Covers a moving slide and holds two strip deflectors. Heights are above the screw axis; y runs along the travel from the slide's middle.
- Profile below: top at 20, 60 wide, with two open grooves along it at x ±23.9, 3.7 wide and 3 deep. Gaps must stop a 1 mm wire.
- Two payload pads pass through: 7.4 x 72 mm at x ±24, tops at 32, with 8.4 mm swellings at (24, 7.5) and (-24, -7.5). A payload plate rests on them.
- Side pads 38 long reach x ±29.8, up to 26.2.
- Catches: notches in the payload pads' outer edges at y ±25, 4.5 long, ceiling at 22.4. Pad edge there: x ±27.9.
- A steel strip passes beneath, crest at 29.
- Deflectors: tops at 25.3; each has 2 mm holes at x ±10, y ±38.5, spacing uncertain by 0.25 mm; each lifts with up to 10 N.
- Goes on from above without tools.
- 5,000 yearly.

The cover has to be stiff against the deflectors yet spring over the pads. I mould it in PA6-GF30, with a 1.5 mm roof at 31.3 mm, 0.7 below the payload plate, and 1.2 mm skirts that end 0.5 mm above the profile.

Straight end walls wouldn't keep the wire out: where they cross the profile's grooves, they would leave 3.5 mm instead of less than 1 mm. So each end wall has two tongues at x ±23.9, 3 mm wide and reaching 3 mm below the skirts' edge, which leave 0.35 mm at each side and 0.5 mm above the groove's floor.

The pad windows cut each skirt free of the roof over 72.6 mm, so it bends as a beam held at both ends. Its barbs stand 11.3 mm from the roots and spring 0.57 mm aside. The strain is 3 x 1.2 x 0.57 x 61.3 / (11.3² x 111.3) = 0.9%. In the window corners I expect up to 1.5% at the worst scatter, about the limit for a snap, so first samples need a fitting test. The steel in the windows also forms the barbs' tops, and the mould needs no slides.

Four posts carry the deflectors. Each pair has one round ribbed peg that locates and one diamond peg with 0.3 mm of room for the error in spacing.

The model, in build123d:

```python
"""Slide cover."""

from math import radians, sin, tan
from build123d import *

LEAD_IN = 0.3
PAD_X = 24
PAD_W = 7.4
PAD_L = 72
PAD_R = 1
SLEEVE_Y = 7.5
SLEEVE_BOSS_D = 8.4
SLEEVE_HOLES = [(i * PAD_X, i * SLEEVE_Y) for i in (-1, 1)]
DOWEL_HOLES = [(i * PAD_X, 0) for i in (-1, 1)]
FLAG_PAD_L = 38
FLAG_PAD_TOP = 26.2
CATCH_Y = 25
CATCH_Z = 22.4
PEG_D = 2
PEG_L = 2.5
PEG_GRIP, PEG_RIBS, PEG_RIB_R, PEG_RIB_GRIP = 0.04, 6, 0.25, 0.2  # crush ribs take up the scatter of peg and hole
PEG_FLANK, PEG_WAIST_R = 30, 0.6  # one peg of each pair is a diamond, which takes up the scatter of their distance
COVER_W, COVER_L, NOSE_W, NOSE_L = 58.4, 83, 41, 88.5
COVER_TOP, COVER_FOOT, COVER_FLAT, COVER_SLOPE = 31.3, 20.5, 73, 11
COVER_R, COVER_EDGE, NOSE_R, NOSE_EDGE, COVER_DRAFT = 0.8, 0.4, 1.3, 1.1, 0.6
COVER_WALL, COVER_ROOF, COVER_PLAY = 1.2, 1.5, 0.3
BARB, BARB_L, BARB_PLAY = 0.7, 3, 0.05  # on the free length of the skirts, which spring aside as the cover goes on
OVERTRAVEL = 0.35  # the cover can be pushed so far past its catch; the strip lifts it back
BARB_TOP = CATCH_Z - BARB_PLAY
TONGUE_X, TONGUE_W, TONGUE_L = 23.9, 3, 3  # in the profile's grooves, which a 1 mm wire could pass otherwise
DEFLECTOR_TOP = 25.3
POST_Y = 38.5  # off the deflector's middle, so that this fits one way only
POST_X = 10
POST_D = 2.3
POST_RIB_L = 4.4
POST_RIB_T = 0.8
UPRIGHT = (Align.CENTER, Align.CENTER, Align.MIN)


def slope(length, degrees):
    return length * tan(radians(degrees))


def outline(corners, plane=Plane.XY):
    """A polygon through (u, v) or (u, v, corner radius)."""
    with BuildSketch(plane) as sketch:
        with BuildLine():
            FilletPolyline([c[:2] for c in corners], radius=[c[2] if len(c) > 2 else 0 for c in corners], close=True)
        make_face()
    return sketch.sketch


def both_sides(half):
    """The corners of a symmetric outline from those of its right half."""
    return [*half, *[(-c[0], *c[1:]) for c in reversed(half)]]


def oblong(plane, centre, width, height, radius=0):
    u, v = centre
    return outline([(u + i * width / 2, v + k * height / 2, radius) for i, k in ((-1, -1), (1, -1), (1, 1), (-1, 1))], plane)


def drafted(sketch, length, degrees, both=False):
    """An extrusion that narrows by degrees of draft, or widens if these are negative."""
    base = Plane(sketch.faces()[0])
    base = base if length > 0 else -base
    with BuildPart() as prisms:
        for face in sketch.faces():
            with BuildPart() as prism:
                extrude(face, abs(length), dir=base.z_dir)
                draft([f for f in prism.faces() if abs(f.normal_at().dot(base.z_dir)) < 0.5], base, degrees)
        if both:
            mirror(about=base)
    return prisms.part


def turned(corners):
    """The half section (radius, z) of a round piece."""
    return outline(corners, Plane.XZ)


def pad_outlines(plane, play=0.0):
    """The two mounting pads from above, each swelling round its sleeve seat."""
    with BuildSketch(plane) as pads:
        with Locations(DOWEL_HOLES):
            RectangleRounded(PAD_W + 2 * play, PAD_L + 2 * play, PAD_R + play)
        with Locations(SLEEVE_HOLES):
            Circle(SLEEVE_BOSS_D / 2 + play / 2)
    return pads.sketch


def ribbed_peg(length, diamond=False):
    """A peg up from z = 0 for a hole of PEG_D. Its ribs are crushed as it goes in. A diamond has only the two on x, and room along y."""
    r, tip = (PEG_D + PEG_RIB_GRIP) / 2, PEG_D / 2 - LEAD_IN
    with BuildPart() as peg:
        with BuildSketch():
            if diamond:
                point = r - PEG_RIB_R + PEG_RIB_R / sin(radians(PEG_FLANK))
                waist = slope(point, PEG_FLANK)
                add(outline([(point, 0, PEG_RIB_R), (0, waist, PEG_WAIST_R), (-point, 0, PEG_RIB_R), (0, -waist, PEG_WAIST_R)]))
            else:
                Circle((PEG_D + PEG_GRIP) / 2)
                with PolarLocations(r - PEG_RIB_R, PEG_RIBS):
                    Circle(PEG_RIB_R)
        extrude(amount=length)
        revolve(turned([(0, 0), (tip + length, 0), (tip, length), (0, length)]), Axis.Z, mode=Mode.INTERSECT)
    return peg.part


def cover_block(width, length, top, radius=COVER_R, edge=COVER_EDGE):
    """A drafted block of the cover, whose top falls toward both ends."""
    reach = NOSE_L / 2 + 1
    roof = both_sides([(reach, COVER_FOOT), (reach, top - slope(reach - COVER_FLAT / 2, COVER_SLOPE)), (COVER_FLAT / 2, top, 10)])
    with BuildPart() as block:
        with BuildSketch(Plane.XY.offset(COVER_FOOT)):
            RectangleRounded(width, length, radius)
        extrude(amount=COVER_TOP - COVER_FOOT + 1, taper=COVER_DRAFT)
        extrude(outline(roof, Plane.YZ), COVER_W, both=True, mode=Mode.INTERSECT)
        sides = [face for face in block.faces() if abs(face.normal_at().Z) < 0.1]
        fillet([e for face in sides for e in face.edges() if e.bounding_box().min.Z > COVER_FOOT + 1], edge)
    return block.part


def cover_windows():
    """The windows for the pads. They reach down to the barbs, whose tops they form."""
    return drafted(pad_outlines(Plane.XY.offset(BARB_TOP), COVER_PLAY), COVER_TOP - BARB_TOP + 1, -COVER_DRAFT)


def cover_notches():
    """The notches in the skirts, which stop on the flag pads."""
    end = FLAG_PAD_L / 2 + COVER_PLAY
    with BuildPart() as notches:
        extrude(outline(both_sides([(end + 0.2, COVER_FOOT), (end, FLAG_PAD_TOP + OVERTRAVEL, 0.3)]), Plane.YZ), COVER_W, both=True)
    return notches.part


roof, skirt = COVER_TOP - COVER_ROOF, COVER_W / 2 - COVER_WALL
post = roof + COVER_ROOF / 2 - slope(POST_Y - COVER_FLAT / 2, COVER_SLOPE) - DEFLECTOR_TOP
with BuildPart() as cover:
    add(cover_block(COVER_W, COVER_L, COVER_TOP))
    add(cover_block(NOSE_W, NOSE_L, COVER_TOP, NOSE_R, NOSE_EDGE))
    add(cover_block(COVER_W - 2 * COVER_WALL, COVER_L - 2 * COVER_WALL, roof), mode=Mode.SUBTRACT)
    add(cover_block(NOSE_W - 2 * COVER_WALL, NOSE_L - 2 * COVER_WALL, roof), mode=Mode.SUBTRACT)
    # barbs that catch in the notches of the pads
    for side in (-1, 1):
        barb = [(skirt + 0.3, COVER_FOOT), (skirt, COVER_FOOT), (skirt - BARB, BARB_TOP - 0.4), (skirt - BARB + 0.02, BARB_TOP), (skirt + 0.3, BARB_TOP)]
        for y in (-CATCH_Y, CATCH_Y):
            extrude(outline([(side * x, z) for x, z in barb], Plane.XZ.offset(y)), BARB_L / 2, both=True)
    add(cover_windows(), mode=Mode.SUBTRACT)
    add(cover_notches(), mode=Mode.SUBTRACT)
    # tongues under the end walls, which close the profile's grooves
    for x, y in [(i * TONGUE_X, k * (COVER_L - COVER_WALL) / 2) for i in (-1, 1) for k in (-1, 1)]:
        add(drafted(oblong(Plane.XY.offset(COVER_FOOT), (x, y), TONGUE_W, COVER_WALL), -TONGUE_L, COVER_DRAFT))
    # posts, whose ribs bear on the deflectors and whose pegs are pressed into them: a round one locates each, a diamond keeps it square
    for x, y in [(i * POST_X, k * POST_Y) for i in (-1, 1) for k in (-1, 1)]:
        add(drafted(oblong(Plane.XY.offset(DEFLECTOR_TOP), (x, y), POST_RIB_L, POST_RIB_T), post, -COVER_DRAFT))
        with Locations((x, y, DEFLECTOR_TOP)):
            Cone(POST_D / 2, POST_D / 2 + slope(post, COVER_DRAFT), post, align=UPRIGHT)
            add(ribbed_peg(PEG_L, diamond=x * y > 0), rotation=(180, 0, 90))

result = cover.part
```
